- The straight length of a robot arm's forearm, between two turned end pieces.
- Each end piece has a plug, 64.9 mm across and 20 mm long, that goes into this part up to a shoulder 70 mm across. The shoulders are 209 mm apart.
- Each plug has a 4 mm pin hole in its side, 10 mm from the shoulder. Both must point the same way, since they set the angle between the arm's two ends.
- The elbow axis is 118 mm behind the near shoulder, and the tool 497 mm from that axis and 222 mm to the side of this part's centreline. In a collision the elbow drives with 150 N m.
- The arm's wires run inside. A hose guide is strapped round the outside.
- Every gram here loads the shoulder motor.
- 60 a year.

150 N m at the elbow is 302 N at the tool, and so 114 N m at the near shoulder, 379 mm from the tool. As the tool is 222 mm to the side, the same force twists the tube with 67 N m. A stock 6061 tube of 70 × 3 mm is flush with the shoulders and light, at about 0.35 kg.

Drawn tube isn't round or straight enough to align the arm, so both mouths are bored true to 65 mm, 21 mm deep. That leaves 0.1 mm on the diameter for adhesive round the plugs, and 1 mm beyond their ends. The wall is 2.5 mm there, which makes it the weakest section: 114,000 / 8,640 = 13 MPa in bending and 67,000 / 17,280 = 4 MPa in shear, together 15 MPa. The pin hole through that wall about triples this at its edge, to 45 MPa. 6061-T6 yields at about 240 MPa.

Glue alone would let the two ends be set at slightly wrong angles. One pin hole at each end, in line along the tube and a press fit on a 4 mm pin, fixes the angle and backs up the bond.

It is sawn a little long, then faced to 209 mm and bored, each mouth in one setting with its end face, since the shoulders seat there. The pin holes are drilled and reamed. Only the outside is painted: mouths, end faces and pin holes are masked, so that the glue holds on bare metal.

The model, in CadQuery:

```python
"""Forearm tube."""

import cadquery as cq

TIGHT = 0.03
FOREARM = 395
BRANCH = 54
LINK = (70, 3)
CONE = 14
LINK_LAP = 20
LINK_BORING = 1
LINK_PIN = (4, 8)
ELBOW_END = 104


def make_bar(section, length):
    """A length of tube along z: round (d, wall)."""
    d, wall = section
    return cq.Workplane("XY").circle(d / 2).circle(d / 2 - wall).extrude(length)


def link_bore(link):
    return link[0] - 2 * link[1] + LINK_BORING


def link_pins(d, *heights):
    """A cross pin through each bonded lap clocks the link's ends to each other, and backs the glue"""
    return (
        cq.Workplane("XZ", origin=(0, d / 2, 0))
        .pushPoints([(0, z) for z in heights])
        .circle((LINK_PIN[0] - TIGHT) / 2)
        .extrude(LINK_PIN[1])
    )


FORE_TUBE = FOREARM - ELBOW_END - BRANCH - 2 * CONE
length = FORE_TUBE

lap = cq.Workplane("XY").circle(link_bore(LINK) / 2).extrude(LINK_LAP + 1)

result = (
    make_bar(LINK, length)
    .cut(lap)
    .cut(lap.translate((0, 0, length - LINK_LAP - 1)))
    .cut(link_pins(LINK[0], LINK_LAP / 2, length - LINK_LAP / 2))
)
```
